We need the jaw of a pair of folding needle-nose pliers; two identical ones cross on a 5.9 mm rivet with flush 7.4 mm heads. That rivet is the datum: x to the tip, y toward this jaw's nose, z = 0 the plane where the two meet.

The handle turns on a 4.97 mm pivot at (-14.6, -9.15), in a 7.66 mm channel with a 0.3 mm shim each side. With the jaws shut it points backward, 8.6° outward, and it folds outward by 171.4° to lie along the nose. A bar across the channel, from 1.7 mm ahead of the pivot to 3.4 mm behind it and 7.0 to 8.4 mm to its +y side, must stop on the jaw at both ends of the swing. In use it pushes forward with 2.3 kN. A 4 mm wide spring finger presses there too, over a tongue of the bar as wide.

A 1.9 mm cutter plate lies flat on z = 0, on the -z side, its back edge at y = 7.35, with an M2.5 screw at (12.8, 4.5) through a 2.9 mm hole in the plate. The tips reach about 45 mm and open 25 mm or more, with 460 N on them. Wet, salty use; 60,000 a year.

The shape is solid, with a lap, ears and a tapered nose. At 60,000 a year I investment cast it in 420 stainless and machine only the lap, pocket and holes, then harden it and grind the fitting faces. Hardened 420 pits in salt water, so the jaw is passivated last, and the pliers must still be rinsed, dried and oiled after salty use. Thickness is 7.06 mm, which is the channel less two shims.

Half the hub is cut away at z = 0 for the other jaw. The same cut makes the cutter's pocket, whose wall at y = 7.4 takes the cutting force, so the screw only retains. Its shoulder is also the opening stop.

On the tang, a step 1.7 mm ahead of the pivot meets the bar when the pliers are in use, and two ears meet it when folded. The ears stand 4.4 mm apart to let the 4 mm finger through. The finger rides on a cam with a flat at each end, which holds the handle there.

The nose reaches 46.8 mm from the rivet and tapers to 2.8 mm thick at the tip. It has a coarse hollow grip behind and nine fine teeth at 1.3 mm pitch in front.

CAD program (FreeCAD, mm):

```python
"""Jaw."""

import math

import FreeCAD as App
import Part
from FreeCAD import Vector

OPENER_T = 1.9
DRIVER_T = 2.66
SHIM_T = 0.3
CHANNEL = 2 * OPENER_T + DRIVER_T + 4 * SHIM_T
JAW_T = CHANNEL - 2 * SHIM_T
BORE = 5
JAW_RIVET = (6, 7.4)
TANG = (-14.6, -9.15)
SPLAY = 8.6
JAW_L, TIP_T, TAPER_FROM, REBATE_DEPTH = 46.8, 2.8, 21, 0.6
FINE_FROM, FINE_PITCH, FINE_TEETH = 33.3, 1.3, 9
GRIP = [(19.9, 1.7), (21.5, 2.9), (22.8, 2.6), (24, 3.3), (25.2, 2.8), (26.3, 3.3), (27.4, 2.5), (28.5, 2.8), (29.6, 1.7), (30.8, 2), (31.4, 0.9), (32.4, 0.8),
        *[(FINE_FROM + FINE_PITCH * i / 2, 0.45 if i % 2 else 0.1) for i in range(2 * FINE_TEETH)], (45.2, 0), (JAW_L, 0)]
JAW = [*GRIP, (JAW_L, 1.3, 0.4), (42, 3.2, 15), (7.7, 13.1, 0.5), (0.8, 12.2, 15), (-8.6, 6.3, 9), (-9.3, -0.4), (-12, -0.8), (-12, -9), (-6.8, -12.4),
       (3.6, -10, 8), (8.3, -5, 9), (9.1, 0), (10.6, 2.6, 1.1), (12, 1.6, 1)]
TANG_CAM = [(-6.6, -7.8), (-1.7, -8.1, 0.2), (-1.59, -4.75, 0.5), (3.84, -3.66, 0.4), (8.92, 1.77, 5.15), (2.14, 4.85, 0.4), (-3.9, 3.85, 3), (-7.5, 4.3)]
TANG_EAR, EAR_GAP = [(-3.03, 3.8), (-2.22, 8.22, 0.2), (-4.2, 7.1, 2), (-7.6, 4.1), (-5, 3)], 4.4
LAP_TANG = [(-3.5, -14), (-5.2, -12.1), (-9.5, -6.3, 12), (-10.2, 1), (-10.2, 15)]  # room for the other jaw's neck
POCKET = [(1.1, 15), (8.1, 7.4), (18, 7.4, 2.8), (18.3, 2.6, 1.2), (21, 1.2), (21, -14)]  # its shoulder is the opening stop
REBATE, REBATE_SLOPE = [(3.9, 18), (9.8, 9.5, 1.8), (15, 9.4, 5), (TAPER_FROM, 8), (48, 0.2), (48, 18)], 30  # the step along the back
INSERT_SCREW_AT = (12.8, 4.5)
INSERT_SCREW = (2.5, 5)


def outline(corners, z=0):
    """A closed wire at height z; a corner's third number is its fillet radius, and the first corner is sharp."""
    points = [Vector(c[0], c[1], z) for c in corners]
    edges = []
    position = points[0]
    for i in range(1, len(corners)):
        corner = points[i]
        if len(corners[i]) < 3:
            edges.append(Part.LineSegment(position, corner).toShape())
            position = corner
            continue
        radius = corners[i][2]
        back = (points[i - 1] - corner).normalize()
        ahead = (points[(i + 1) % len(points)] - corner).normalize()
        half_angle = back.getAngle(ahead) / 2
        trim = radius / math.tan(half_angle)
        start, end = corner + back * trim, corner + ahead * trim
        middle = corner + (back + ahead).normalize() * (radius / math.sin(half_angle) - radius)
        edges.append(Part.LineSegment(position, start).toShape())
        edges.append(Part.Arc(start, middle, end).toShape())
        position = end
    edges.append(Part.LineSegment(position, points[0]).toShape())
    return Part.Wire(edges)


def plate(corners, z, height):
    """The outline at height z, extruded upwards."""
    return Part.Face(outline(corners, z)).extrude(Vector(0, 0, height))


def side_profile(side):
    """A block, symmetric about XY, with the given upper edge seen from the side."""
    points = [Vector(x, -20, z) for x, z in side + [(x, -z) for x, z in side[::-1]]]
    return Part.Face(Part.makePolygon(points + points[:1])).extrude(Vector(0, 40, 0))


def jaw_body():
    """The jaw without its holes."""
    half, slope = JAW_T / 2, (JAW_T - TIP_T) / 2 / (JAW_L - TAPER_FROM)
    side = [(-25, half), (TAPER_FROM, half), (JAW_L + 1, TIP_T / 2 - slope)]
    core = side_profile([(x, z - REBATE_DEPTH) for x, z in side])

    depth = half - TIP_T / 2 + REBATE_DEPTH
    rim = outline(REBATE, half)
    foot = rim.makeOffset2D(-depth * math.tan(math.radians(REBATE_SLOPE)), join=2).Wires[0]
    sloped = Part.makeLoft([rim, foot.translated(Vector(0, 0, -depth))], True, True)
    rebate = plate(REBATE, half, 1).fuse(sloped)
    rebate = rebate.fuse(rebate.mirror(Vector(0, 0, 0), Vector(0, 0, 1))).cut(core)

    ear = plate(TANG_EAR, EAR_GAP / 2, JAW_T)
    tang = plate(TANG_CAM, -JAW_T, 2 * JAW_T).multiFuse([ear, ear.mirror(Vector(0, 0, 0), Vector(0, 0, 1))])
    tang = tang.rotated(Vector(0, 0, 0), Vector(0, 0, 1), 180 + SPLAY).translated(Vector(*TANG, 0))

    body = plate(JAW, -JAW_T, 2 * JAW_T).fuse(tang).common(side_profile(side))
    return body.cut(rebate).cut(plate(LAP_TANG + POCKET, -JAW_T, JAW_T))


def hole(diameter, at):
    """A cylinder through the whole thickness."""
    return Part.makeCylinder(diameter / 2, JAW_T, Vector(*at, -JAW_T / 2))


sink = JAW_RIVET[1] / 2  # radius and depth of the 90 degree countersink
result = jaw_body()
for tool in (
    hole(JAW_RIVET[0], (0, 0)),
    Part.makeCone(0, sink, sink, Vector(0, 0, JAW_T / 2 - sink)),
    hole(BORE, TANG),
    hole(INSERT_SCREW[0], INSERT_SCREW_AT),
):
    result = result.cut(tool)
result = result.removeSplitter()
Part.show(result)
```
